This core carries the alternating field of a four-pole, three-phase, 60 Hz motor of 180 W and holds its coils. One is needed per motor, 30,000 a year.

Interfaces, from the motor axis and the core's mid-length:
- The rotor is 57.4 mm in diameter and 56 mm long, centred; radial gap 0.3 mm.
- An aluminium frame with a 96 mm bore surrounds the core and has a shoulder for one end face. It runs up to 80 K above room temperature and is heated to 150 °C for assembly.
- Twelve coils, two sides each. Each coil side is 270 wires of 0.335 mm bare diameter, fed in from the bore, with 0.25 mm insulation round it.

Also required:
- Flux about 1.0 mWb per pole, with the iron at or below 1.6 T.
- Torque reaction up to 5 N m, with no slip when hot.

Twelve coils with two sides each need 24 slots. Alternating flux calls for thin insulated sheet: M400-50A, 0.5 mm, stamped and interlocked to 56 mm, or 112 sheets.

The teeth have parallel sides, 3.6 mm wide, so the flux density stays even along them. Six teeth share a pole, with about 54 mm of bare steel in the coated stack: 1.0 mWb / (6 × 3.6 × 54 mm²) is 0.86 T on average, 1.35 T at the peak. Behind the slots 6.3 mm of yoke carries half the flux at about 1.5 T.

That leaves pear-shaped slots of about 63 mm². The bare copper takes 23.8 mm², or 38%, leaving room for enamel, insulation and the gaps between round wires. The mouth is 2.2 mm, wide enough to feed the wires in; the tooth tips overhang each side by 1 mm and retain what closes the slot.

The outside is 96.14 mm. At 80 K rise the frame outgrows the steel by 0.075 mm, so 0.065 mm of grip remains.

The part in FreeCAD (millimetres):

```python
"""Stator core."""

import math
import FreeCAD as App
import Part
from FreeCAD import Vector

STATOR_BORE = 96
CORE_L = 56
STATOR_ID = 58
STATOR_GRIP = 0.14
SLOTS, TOOTH_W, SLOT_FROM, SLOT_TO, SLOT_MOUTH = 24, 3.6, 30, 41.8, 2.2
FLANK = 180 / SLOTS
SLOT_R = ((SLOT_TO * math.sin(math.radians(FLANK)) - TOOTH_W / 2)
          / (1 + math.sin(math.radians(FLANK))))


def slope(degrees):
    return math.tan(math.radians(degrees))


def polar(r, degrees):
    return Vector(r * math.cos(math.radians(degrees)), r * math.sin(math.radians(degrees)), 0)


def slot_flank(start):
    """Both ends of a slot's side, from the radius start to its round bottom."""
    return (Vector(start, start * slope(FLANK) - TOOTH_W / 2 / math.cos(math.radians(FLANK)), 0),
            Vector(SLOT_TO - SLOT_R, 0, 0) + polar(SLOT_R, 90 + FLANK))


def slot(start):
    """A pear-shaped stator slot between parallel teeth."""
    near, far = slot_flank(start)
    near_low = Vector(near.x, -near.y, 0)
    far_low = Vector(far.x, -far.y, 0)
    sides = Part.makePolygon([far, near, near_low, far_low])
    bottom = Part.Arc(far_low, Vector(SLOT_TO, 0, 0), far).toShape()
    return Part.Face(Part.Wire(sides.Edges + [bottom]))


base = Vector(0, 0, -CORE_L / 2)
axis = Vector(0, 0, 1)

core = Part.makeCylinder((STATOR_BORE + STATOR_GRIP) / 2, CORE_L, base)
core = core.cut(Part.makeCylinder(STATOR_ID / 2, CORE_L, base))

pocket = slot(SLOT_FROM).translated(base).extrude(Vector(0, 0, CORE_L))
mouth = Part.makeBox(4, SLOT_MOUTH, CORE_L,
                     Vector(STATOR_ID / 2 - 2, -SLOT_MOUTH / 2, -CORE_L / 2))
opening = pocket.fuse(mouth).removeSplitter()
core = core.cut([opening.rotated(Vector(0, 0, 0), axis, i * 360 / SLOTS) for i in range(SLOTS)])

result = core.removeSplitter()
Part.show(result)
```
